- Gives a control-surface servo its screw threads behind a 3 mm plywood rib.
- Datum: the servo's output shaft, x along the servo.
- The servo's body, 66 × 30 mm, reaches from x −15 to 51 and passes through rib and plate.
- Two M3 screws through its lugs, at x −20 and 56 on the centreline, come from the other side of the rib.
- The servo is changed through a hatch on the screws' side; nothing behind the rib can be reached then.
- Load: the servo's peak torque of 8 N m, from a link that pulls along x on a 20 mm arm, 27 mm above the rib.
- Inside a closed wing or boom, with vibration.
- Four per aircraft, 96 a year.

Loose nuts would be lost behind the rib at the first servo change, and plywood holds no M3 thread for long. A tapped plate, bonded to the rib's back, solves both.

The screws are 76 mm apart. On each, the torque puts 8 / 0.076 = 105 N across the servo, the link's 400 N puts 200 N along it, and the link's height adds 400 × 27 / 76 = 142 N of pull. That is little for M3 in 3 mm of 6061, one diameter of thread.

The plate is a frame of 88 × 40 mm with 6 mm corners. Its window is 66.6 × 30.6 mm and clears the servo by 0.3 mm all round. The long sides are 4.7 mm wide, since they only tie the ends together and add bond area. The ends are 10.7 mm wide, because the threads sit there. The outline is laser-cut, and the two holes are drilled and tapped in a jig.

The part in CadQuery (millimetres):

```python
"""Servo plate. Bonded behind the servo's rib, and tapped for the screws in its lugs."""

import cadquery as cq

PANEL_SCREW = 3
PLAY = 0.2
DECK = 3
SERVO = (66, 30, 52)
SERVO_BACK = -15
SERVO_HOLES = (-20, 56)


plate = (
    cq.Workplane("XY")
    .center(sum(SERVO_HOLES) / 2, 0)
    .box(SERVO_HOLES[1] - SERVO_HOLES[0] + 12, SERVO[1] + 10, DECK)
    .edges("|Z")
    .fillet(6)
)

slot = (
    cq.Workplane("XY")
    .center(SERVO_BACK + SERVO[0] / 2, 0)
    .box(SERVO[0] + 3 * PLAY, SERVO[1] + 3 * PLAY, 2 * DECK)
)

holes = (
    cq.Workplane("XY")
    .pushPoints([(x, 0) for x in SERVO_HOLES])
    .circle(PANEL_SCREW / 2)
    .extrude(DECK, both=True)
)

result = plate.cut(slot).cut(holes)
```
